On the rear shelf of a welding vehicle, cable coils hang from a post beside the power source. A small upright is wanted between them. It keeps swinging cable off the power source's rear corner, and holds a 6 mm control lead that comes down behind it.

Datum: the post's axis at the shelf's top; x to the right, y backward.

- Post: 60 diameter.
- Power source: its back is the plane x = 54. Its rear corner stands at y = 135 and reaches 598 above the shelf.
- Shelf: steel, ends at x = -88 and no nearer than y = 165. The upright is welded to it.
- The control lead leaves the power source 552 above the shelf and must pass over the top.
- The lead needs tie points from about 110 to 400 above the shelf.
- Only light knocks; dry hall with spatter; painted. One per vehicle, 60 vehicles a year.

Light knocks need stiffness from shape and little thickness, so this is 2 mm DC01, laser-cut and folded from one blank. A left side, a rear face and a top make a box that is open towards the post and the power source, where nothing has to be kept out.

It is 104 wide, 100 deep and 477 high. That leaves 8 to the power source and 10 to the post, and the lead passes 75 above the top.

The corner sets the depth. With a box 87 deep, the rear face lies at y = 127, and the corner stands out 8 behind it, where a cable that slides along the face strikes it. At 100 deep the rear face lies at y = 140, 5 behind the corner.

The box alone leaves the corner's top 121 bare. There the rear face runs on upward at its right edge, as a tongue 40 wide that ends 600 above the shelf. A lip folded 15 forward along that edge, from 400 above the shelf to the tongue's end, keeps it stiff. The top ends 6 short of that edge, so that it clears the lip. The lead passes over the top and, still rising, over the tongue's end.

Two leads have to make room, which is asked of their designer: both run 13 further back behind the upright, and the teach pendant's lead, which rounds the corner just above the box, also moves 45 to the left there, past the tongue.

Two feet are turned inward at the bottom, from the side and from the rear face, and give the welds flat seats on the shelf. They stop short of each other, so that the blank folds without a clash.

The rear face has 27 holes of 16, three across and nine high, between about 94 and 422 above the shelf. A cable tie goes through any two. One more hole of 6.6 sits near the top.

The model, in FreeCAD:

```python
"""Guard. The perforated upright beside the post, folded from its left side.
It is drawn in the vehicle's coordinates: the post's axis is at x = -232, y = -1045, the shelf's top at z = 268, and y runs forward."""

import FreeCAD as App
import Part
from FreeCAD import Vector

CLEAR = {3: 3.4, 4: 4.5, 5: 5.5, 6: 6.6, 8: 9, 10: 11, 12: 13.5, 16: 17.5, 20: 22}  # ISO 273 medium
SKIN, SKIN_R = 2, 2
SHELF_Z = 268
GUARD_XS, GUARD_YS, GUARD_TOP = (-290, -186), (-1185, -1085), 745  # the rear face stands 5 behind the power source's corner
GUARD_TONGUE, GUARD_LIP = (40, 868), (15, 668)  # the tongue's width and top, and the width and foot of the lip along its edge
GUARD_HOLE, GUARD_PITCH, GUARD_COUNT = 16, (29, 39), (3, 9)
X, Y = Vector(1, 0, 0), Vector(0, 1, 0)


def block(x0, x1, y0, y1, z0, z1):
    return Part.makeBox(x1 - x0, y1 - y0, z1 - z0, Vector(x0, y0, z0))


def flange(a, b, up, length):
    """A square bend along a to b and the flat beyond it. The edge lies on the sheet's outer face, with its metal left of the edge.
    The flat runs towards up."""
    run = b - a
    axis = a - b
    axis.normalize()
    away = up.cross(axis)
    radius = SKIN + SKIN_R
    inner = up * SKIN
    strip = Part.Face(Part.makePolygon([a, b, b + inner, a + inner, a]))
    bend = strip.revolve(a + up * radius, axis, 90)
    start = a + (up + away) * radius
    rise = up * length
    outer = Part.Face(Part.makePolygon([start, start + run, start + run + rise, start + rise, start]))
    return bend.fuse(outer.extrude(away * -SKIN))


(left, right), (rear, front), take = GUARD_XS, GUARD_YS, SKIN + SKIN_R
low, high = SHELF_Z + take, GUARD_TOP - take
bend, tip, foot = right - take, GUARD_TONGUE[1], GUARD_LIP[1]  # the lip's bend and its ends
tab = left + take + 48  # the left end of the rear face's foot

side = block(left, left + SKIN, rear + take, front, low, high)
face = flange(Vector(left, rear + take, high - 2), Vector(left, rear + take, low + 2), X, right - left - take)
face = face.cut(block(bend - 2, right + 1, rear - 1, rear + SKIN + 1, foot - 2, high))  # room for the lip's bend, with a relief at its foot
guard = side.multiFuse([
    face,
    block(right - GUARD_TONGUE[0], bend, rear, rear + SKIN, foot, tip),  # tongue
    flange(Vector(bend, rear, tip), Vector(bend, rear, foot), Y, GUARD_LIP[0] - take),
    block(tab, right, rear, rear + SKIN, low, low + 2),
    flange(Vector(right, rear, low), Vector(tab, rear, low), Y, 36),
    flange(Vector(left, front, high), Vector(left, rear + take + 2, high), X, bend - left - take - 2),  # the top ends short of the lip
    flange(Vector(left, rear + take + 2, low), Vector(left, front, low), X, 40),
]).removeSplitter()

holes = []
for i in range(GUARD_COUNT[0]):
    for j in range(GUARD_COUNT[1]):
        x = (left + right) / 2 + 2 + (i - (GUARD_COUNT[0] - 1) / 2) * GUARD_PITCH[0]
        z = 526 + (j - (GUARD_COUNT[1] - 1) / 2) * GUARD_PITCH[1]
        holes.append(Part.makeCylinder(GUARD_HOLE / 2, SKIN + 2, Vector(x, rear - 1, z), Y))
holes.append(Part.makeCylinder(CLEAR[6] / 2, SKIN + 2, Vector(left + 24, rear - 1, GUARD_TOP - 28), Y))

result = guard.cut(Part.makeCompound(holes))
Part.show(result)
```
